- Job: the round, turning top of a rack-lifting robot. Rubber pads bonded to it carry the rack.
- Datum: top face z = 0, on the turning axis. Pads cover radii 96 to 218 (six, with 14 mm gaps) and 283 to 388 (twelve).
- Below: a slewing ring's flat face at z = -28, with a 320 mm centring bore and M8 threads on a 346 mm circle. Screws must be reachable from above.
- A camera well rises through the middle, 195 mm across. Its flange seats at z = -16, with four M4 screws at radius 105. An M6 switch target sits at radius 119.
- Fixed parts below: drive guard at z = -28; shell rim at z = -21 from radius 335 to 364, rising to z = -11 at 374.
- Load: 1000 kg, its centre up to 120 mm off the axis, carried over floor steps of 5 mm. Narrow rack beams may put it on a third of the rim, at radius 335.
- Low mass matters. 1,000 a year.

The load hangs far outside the slewing ring, so the disc has to be stiff in bending yet light. I sand-cast it in A356, heat-treated to T6. A permanent die for a 780 mm disc is hard to justify at 1,000 a year.

A 7 mm plate carries the pads. Under it, 24 ribs run out from a hub ring. They are 25 mm deep overall at the hub, 3 mm above the drive guard. If eight ribs take the load, four at each side, a centre 120 mm off the axis puts 0.5 + 120/670 = 68% of it on one side. Each rib there bends with 0.68 x 9810/4 x 0.149 = 248 N m. In ribs 15 mm wide that would be about 134 MPa, against a yield of 165. That margin of 1.2 is too thin for a casting that is jolted over floor steps. So the ribs are 20 mm wide, which brings them to about 104 MPa, a margin of 1.6, for 0.5 kg more. The ribs taper at 6 degrees; at full depth they would strike the shell's rim.

The hub is milled to a seat at 28 mm, with a 2.5 mm spigot of 319.8 mm for the ring's bore. Six M8 screws sink 9 mm deep in the gaps between the inner pads, where a key reaches them. A thicker inner boss takes the camera well's threads. The hub ring's walls have 3 degrees of draft.

CAD program (build123d, mm):

```python
"""Disc."""

import math
from build123d import *

DISC_D = 780
DISC_T = 7
INNER_PADS = 6
WELL_STEP = 16
WELL_SCREW_R = 105
DISC_HUB_R, DISC_HUB_H, DISC_SPIGOT, DISC_SINK = (153, 186), 28, 2.5, 9
DISC_BOSS_R, DISC_BOSS_H, DISC_BORE_R = 128, WELL_STEP, 98
DISC_RIBS, RIB_W, RIB_H, RIB_END, RIB_SLOPE = 24, 20, 25, 375, 6
HOME_R = 119
RING_RACE_R = 160
RING_OUTER_BOLT_R = 173
CLEAR_HOLE = {3: 3.4, 4: 4.5, 5: 5.5, 6: 6.6, 8: 9, 10: 11}


def tan(angle):
    return math.tan(math.radians(angle))


def polar(radius, angle):
    return radius * math.cos(math.radians(angle)), radius * math.sin(math.radians(angle))


def circle_of(radius, count, start=0):
    return [polar(radius, start + 360 * k / count) for k in range(count)]


def symmetric(half):
    return [(-u, v) for u, v in half[::-1]] + half


def disc_casting(stock):
    """The ribbed disc, with its top at z = 0 and that stock on the faces that are milled."""
    inner, outer = DISC_HUB_R
    hub, boss, lean = DISC_HUB_H + DISC_SPIGOT + stock, DISC_BOSS_H + stock, tan(3)
    with BuildPart(mode=Mode.PRIVATE) as rib:
        with BuildSketch(Plane.YZ.offset(outer - 10)):
            Polygon(*symmetric([(RIB_W / 2 - 1, -RIB_H), (RIB_W / 2, -DISC_T - 2), (RIB_W / 2 + 4, 2 - DISC_T)]), align=None)
        extrude(amount=RIB_END - outer + 10)
        split(bisect_by=Plane((RIB_END, 0, 1 - DISC_T), z_dir=(-tan(RIB_SLOPE), 0, 1)))
    with BuildPart(mode=Mode.PRIVATE) as disc:
        with BuildSketch(Plane.XZ) as half:
            Polygon((DISC_BORE_R - 2 * stock, stock), (DISC_BORE_R - stock, -boss), (DISC_BOSS_R - (boss - DISC_T) * lean, -boss), (DISC_BOSS_R, -DISC_T),
                    (inner, -DISC_T), (inner + (hub - DISC_T) * lean, -hub), (outer - (hub - DISC_T) * lean, -hub), (outer, -DISC_T),
                    (DISC_D / 2 - DISC_T * lean, -DISC_T), (DISC_D / 2 + stock * lean, stock), align=None)
            fillet(half.vertices().filter_by(lambda v: abs(v.Y + DISC_T) < 0.1), 3)
        revolve(axis=Axis.Z)
        with PolarLocations(0, DISC_RIBS, 180 / DISC_RIBS):
            add(rib.part)
    return disc.part


WELL_SCREWS = circle_of(WELL_SCREW_R, 4, 45)
DISC_BOLTS = circle_of(RING_OUTER_BOLT_R, INNER_PADS)  # sunk in the gaps between the pads, where a key reaches them
SPIGOT_R, SINK_D = RING_RACE_R - 0.1, 14
HOME_TARGET = polar(HOME_R, -90)  # over the switch when the disc's pad gaps lie square to the body

with BuildPart() as disc:
    add(disc_casting(0))
    with BuildSketch(Plane.XY.offset(-DISC_HUB_H)):  # seat and spigot for the slewing ring
        Circle(DISC_HUB_R[1] + 2)
        Circle(SPIGOT_R, mode=Mode.SUBTRACT)
    extrude(amount=-DISC_SPIGOT, mode=Mode.SUBTRACT)
    with Locations(*DISC_BOLTS):
        CounterBoreHole(CLEAR_HOLE[8] / 2, SINK_D / 2, DISC_SINK)
    with Locations(*WELL_SCREWS):
        Hole(4 / 2)
    with Locations(HOME_TARGET):
        Hole(6 / 2)

result = disc.part
```
